First gear of a small camera's tilt drive, on the motor's shaft.
- Motor shaft: plain, 4 mm across, ending 10 mm from the motor's front face. A 3 mm mounting wall covers that face.
- Mating gear: brass, 46 teeth, module 0.5, 20° pressure angle, at 16.55 mm centres including 0.05 mm of play. Its teeth lie 5.5 to 8.5 mm from the motor's face.
- Torque: 14 mN m at most, either way, at up to about 600 rpm, greased.
- It is fitted with a hand press, with the shaft's rear end on the anvil so that the motor's ball bearings bear no force, and must not need a screw or adhesive.
- 2,000 a year.

Centres of 16.55 mm, less the play, make 66 teeth in all at module 0.5, so 20 are left for this gear. Its pitch radius is 5 mm and the teeth carry 0.014 / 0.005 = 2.8 N, which is little. Free-cutting brass is turned, reamed and hobbed, with no tool to pay for.

The width is 5 mm. The pinion ends flush with the shaft and covers the mating teeth with 0.5 mm to spare on one side and 1.5 on the other, so its place on the shaft isn't critical. It also stays 2 mm off the mounting wall.

The bore is 3.980 to 3.988 mm for a press fit, drawn at 3.984, and 2.4 mm of brass remain between bore and tooth root. On a shaft of 3.992 to 4 mm that leaves a press of 0.004 to 0.020 mm; the least still holds about 0.5 N m against the 0.014 asked, and at the most only the brass near the bore yields and about 1.7 kN presses it on. A bore of 3.97 mm would be too tight: half-hard brass begins to yield at a press of about 0.012 mm, and at 0.03 it yields through about half of those 2.4 mm and takes about 2 kN to press on. A 0.2 mm chamfer on the motor's side leads it on straight. A hub with a set screw would find no room beside the wall.

CAD program (build123d, mm):

```python
"""Tilt pinion. It stands on z = 0, which is the shaft's end, 10 mm from the motor's face; +z points to the motor."""

from math import acos, cos, degrees, pi, radians, sin, tan
from build123d import *

DRAFT = 0.6  # degrees, a default that this gear doesn't use
MODULE, PRESSURE_ANGLE, BACKLASH = 0.5, 20, 0.06  # spur gears
WORM_NECK_D = 5.2
TILT_PINION_TEETH = 20
TILT_PINION_W = 5
GEAR_PRESS = 0.016  # under a full 4 mm shaft; it draws the bore at the middle of 3.980 to 3.988
GEAR_CHAMFER = 0.2
TILT_SHAFT_D = 4


def lean(depth, angle=DRAFT):
    return depth * tan(radians(angle))


def polar(r, angle):
    return r * cos(radians(angle)), r * sin(radians(angle))


CUT = Mode.SUBTRACT


def Peg(d, z0, z1, mode=Mode.ADD):
    """A round boss or hole along z, d across, from z0 up to z1."""
    add(Solid.make_cylinder(d / 2, z1 - z0, Plane.XY.offset(z0)), mode=mode)


def gear_outline(teeth, module=MODULE, shift=0):
    """Involute wheel with a tooth on +x. Under the base circle the flanks are radial."""
    pitch = module * teeth / 2
    base, tip, root = pitch * cos(radians(PRESSURE_ANGLE)), pitch + (1 + shift) * module, pitch - (1.25 - shift) * module
    thickness = pi * module / 2 + 2 * lean(shift * module, PRESSURE_ANGLE) - BACKLASH
    involute = lambda r: degrees(tan(acos(base / r)) - acos(base / r))
    half = lambda r: degrees(thickness / (2 * pitch)) + involute(pitch) - involute(max(r, base))
    step, start = 360 / teeth, max(root, base)
    with BuildLine() as tooth:
        for side in (-1, 1):
            ThreePointArc(*(polar(r, side * half(r)) for r in (start, (start + tip) / 2, tip)))
            if root < base:
                Line(*(polar(r, side * half(r)) for r in (root, base)))
        Line(polar(tip, -half(tip)), polar(tip, half(tip)))
        Line(polar(root, half(root)), polar(root, step - half(root)))
    face = Face(Wire([edge.rotate(Axis.Z, k * step) for k in range(teeth) for edge in tooth.edges()]))
    return face if face.normal_at().Z > 0 else -face


teeth = TILT_PINION_TEETH
width = TILT_PINION_W
bore = TILT_SHAFT_D - GEAR_PRESS
boss = 0

with BuildPart() as gear:
    with BuildSketch():
        add(gear_outline(teeth))
    extrude(amount=width)
    if boss:
        Peg(WORM_NECK_D, width, width + boss)
    Peg(bore, 0, width + boss, mode=CUT)
    chamfer(gear.edges(Select.LAST).filter_by(GeomType.CIRCLE).sort_by(Axis.Z)[-1], GEAR_CHAMFER)

result = gear.part
```
